- Holds a radio aerial upright behind the tail panel of an outdoor robot.
- Datum: where the aerial's axis meets the face that it stands on.
- Aerial: 165 mm tall, 70 g, with an M16 thread that reaches 16 mm down, and a nut 22 mm across flats from below. Its cable leaves downward.
- Tail panel: upright, 2 mm sheet, 62 mm from the aerial's axis. It has two holes for M5 screws in line with the axis, 22 and 44 mm below the datum.
- Load: hoses and branches catch the aerial; allow 30 N at its tip, in any direction.
- Rain, spray and heat; 100 a year.

One folded blank makes shelf, foot and side flanges, with no welding. It is laser cut from 3 mm DC01, bent, and then powder coated black, since bare DC01 would rust in rain and spray.

The shelf is 40 mm wide with a 16.3 mm hole for the aerial. The foot, 38 mm wide, folds down flat on the panel and takes the two M5 screws in 5.5 mm holes.

The foot's upper hole is the weakest place. The tip stands 165 + 22 = 187 mm above it and 62 mm out from the panel, so 197 mm away in a straight line. 30 N square to that line, back and a little down, makes the largest moment there: 30 × 197 = 5.9 Nm. The net section, 32.5 × 3 mm, sees 121 MPa. DC01 may yield from 140, so 3 mm holds, while 2 mm would see 273 and bend.

The side flanges deepen from 20 mm at the free end to 62 near the panel and keep the shelf from flexing. They don't touch the foot, so they give it no help. Their inner faces are 46 mm apart, which leaves the nut free to turn.

CAD program (build123d, mm):

```python
"""Aerial bracket. A shelf with a foot on the tail panel and a gusset at each side."""

from math import dist
from build123d import *

UP = (0, 0, 1)
FORE = (1, 0, 0)
LEFT = (0, 1, 0)
CENTRE = [(0, 0)]
CLEAR = {3: 3.4, 4: 4.5, 5: 5.5, 6: 6.6, 8: 9, 10: 11, 12: 13}
PANEL_TAIL = -612
AERIAL_X = -674
AERIAL_SCREWS = [(0, -22), (0, -44)]
BRACKET_T = 3


def place(x=0, y=0, z=0, way=UP, along=None):
    """A place whose z axis points that way."""
    return Location(Plane((x, y, z), x_dir=along or (LEFT if way[0] else FORE), z_dir=way))


def outline(points, plane=Plane.XY):
    """Sketch of a polygon; a third number rounds that corner."""
    with BuildSketch(plane) as sketch:
        Polygon(*[p[:2] for p in points], align=None)
        for x, y, radius in (p for p in points if len(p) > 2):
            fillet(sketch.vertices().sort_by_distance((x, y, 0))[0], radius)
    return sketch.sketch


def boss(diameter, start, end, spots=CENTRE, face=Plane.XY, mode=Mode.ADD):
    """Feature: round bosses, between two heights over a face."""
    with Locations(face), Locations(*[(x, y, (start + end) / 2) for x, y in spots]):
        Cylinder(diameter / 2, abs(end - start), mode=mode)


def block(xs, ys, zs, radius=0, face=Plane.XY, mode=Mode.ADD):
    """Feature: a block between limits, with rounded upright edges."""
    with BuildSketch(Plane(face.location if isinstance(face, Plane) else face).offset(min(zs))) as sketch, Locations((sum(xs) / 2, sum(ys) / 2)):
        sizes = abs(xs[1] - xs[0]), abs(ys[1] - ys[0])
        RectangleRounded(*sizes, radius) if radius else Rectangle(*sizes)
    extrude(sketch.sketch, max(zs) - min(zs), mode=mode)


def drill(diameter, depth, spots, face):
    """Feature: holes into a face."""
    boss(diameter, -depth, 0, spots, face, Mode.SUBTRACT)


def flange(start, end, angle, leg, thickness, radius):
    """Feature: a flange folded down from the edge of a sheet whose top is z = 0 and that lies to the right of that edge.
    The leg is its length, or the corners (along, out) of its free outline from the end back to the start."""
    length = dist(start, end)
    root = Plane((*start, 0), x_dir=Vector(end) - Vector(start), z_dir=UP)
    hinge = Pos(0, 0, -radius - thickness)
    edge = outline([(0, -thickness), (length, -thickness), (length, 0), (0, 0)], Plane(root.location * Rot(90, 0, 0)))
    revolve(edge, Axis((root.location * hinge).position, -root.x_dir), angle)
    folded = Plane(root.location * hinge * Rot(-angle, 0, 0) * hinge.inverse())
    extrude(outline([(0, 0), (length, 0), *(leg if isinstance(leg, list) else [(length, leg), (0, leg)])], folded), -thickness)


reach, y = PANEL_TAIL - AERIAL_X - 2 * BRACKET_T, 20
length = reach + 20
with BuildPart() as bracket:
    block((-21, reach), (-y, y), (-BRACKET_T, 0))
    flange((reach, y - 1), (reach, 1 - y), 90, 52, BRACKET_T, BRACKET_T)
    gusset = [(length, 56), (length - 24, 56), (0, 14)]
    flange((-21, y), (reach - 1, y), 90, gusset, BRACKET_T, BRACKET_T)
    flange((reach - 1, -y), (-21, -y), 90, [(length - u, v) for u, v in gusset[::-1]], BRACKET_T, BRACKET_T)
    drill(16.3, BRACKET_T, CENTRE, Plane.XY)
    drill(CLEAR[5], BRACKET_T, AERIAL_SCREWS, place(PANEL_TAIL - AERIAL_X, way=FORE))

result = bracket.part
```
